Between the two rear boards of a small chest of drawers we need an upright strip that covers the gap and holds their inner edges, yet lets them slide. It also stops the inner sides of the two small drawers, which strike it 6.5 to 11 mm from the centre line.

It lies against the rear edges of four shelves, at mid-heights of 37, 115, 177 and 231 mm above the table. Each has nail pilots 7 mm to either hand of the centre line, for 1.4 mm nails. The rear boards are 5 thick and lie against the same edges. Their inner edges stand 14 from the centre line; from there to 20 their rear half is cut away, which leaves a tongue 2.5 thick. They move up to 0.8 either way with the seasons. The strip must end level with them at the rear and at 240 high. It is never seen.

A T-shaped section does both jobs: the body is fixed to the shelves and the lips only cover. Pine is enough for a hidden strip; it is sawn and routed with the grain upright, 240 mm long and 5 thick.

The body is 24 mm wide, which leaves 2 mm to each rear board, more than twice the 0.8 that it can swell. It also backs the whole strip where the drawers strike, out to 11 mm. Being narrow, it moves only 24 × 1.1 % = 0.3 mm itself, so it can be glued across the shelves' edges.

The lips reach 6 mm beyond the body and overlap the tongues by 4, still 3.2 when the boards have shrunk. They are 2.3 thick, 0.2 clear of the tongues, so the nails can't clamp the boards. Eight 1.4 mm holes, two at each shelf, match the pilots.

The part in CadQuery (millimetres):

```python
"""Back muntin. Glued and nailed to the rear edges of all four boards"""

import cadquery as cq

RAIL_T = 10  # the boards behind the rails are as thick
BOTTOM_RAIL_H = 42
OPENINGS = (68, 52, 44)  # heights, from the bottom up
TOP_REBATE = 4  # the sides and the back run up into the top
BACK_T, MUNTIN_W = 5, 24  # two boards, with a muntin between them
LAP = 6
FIT = 0.2  # play in housings and grooves
LEVELS = [BOTTOM_RAIL_H + sum(OPENINGS[:k]) + k * RAIL_T for k in range(4)]  # upper faces of the boards
CASE_H = LEVELS[-1]
SIDE_H = CASE_H + TOP_REBATE
NAIL_D = 1.4
MUNTIN_NAIL, BOARD_NAIL = 7, 84  # from the middle of the back
BACK_ROW = (-BOARD_NAIL, -MUNTIN_NAIL, MUNTIN_NAIL, BOARD_NAIL)
BACK_NAILS = [(y, z - RAIL_T / 2) for z in LEVELS for y in BACK_ROW]
MUNTIN_HOLES = [(y, z) for y, z in BACK_NAILS if abs(y) == MUNTIN_NAIL]
ACROSS = (False, True, False)

muntin = cq.Workplane("XY").box(BACK_T, MUNTIN_W, SIDE_H, centered=ACROSS)
lips = (
    cq.Workplane("XY", origin=(BACK_T / 2 + FIT, 0, 0))
    .box(BACK_T / 2 - FIT, MUNTIN_W + 2 * LAP, SIDE_H, centered=ACROSS)
)
holes = cq.Workplane("YZ").pushPoints(MUNTIN_HOLES).circle(NAIL_D / 2).extrude(BACK_T)

result = muntin.union(lips).cut(holes)
```
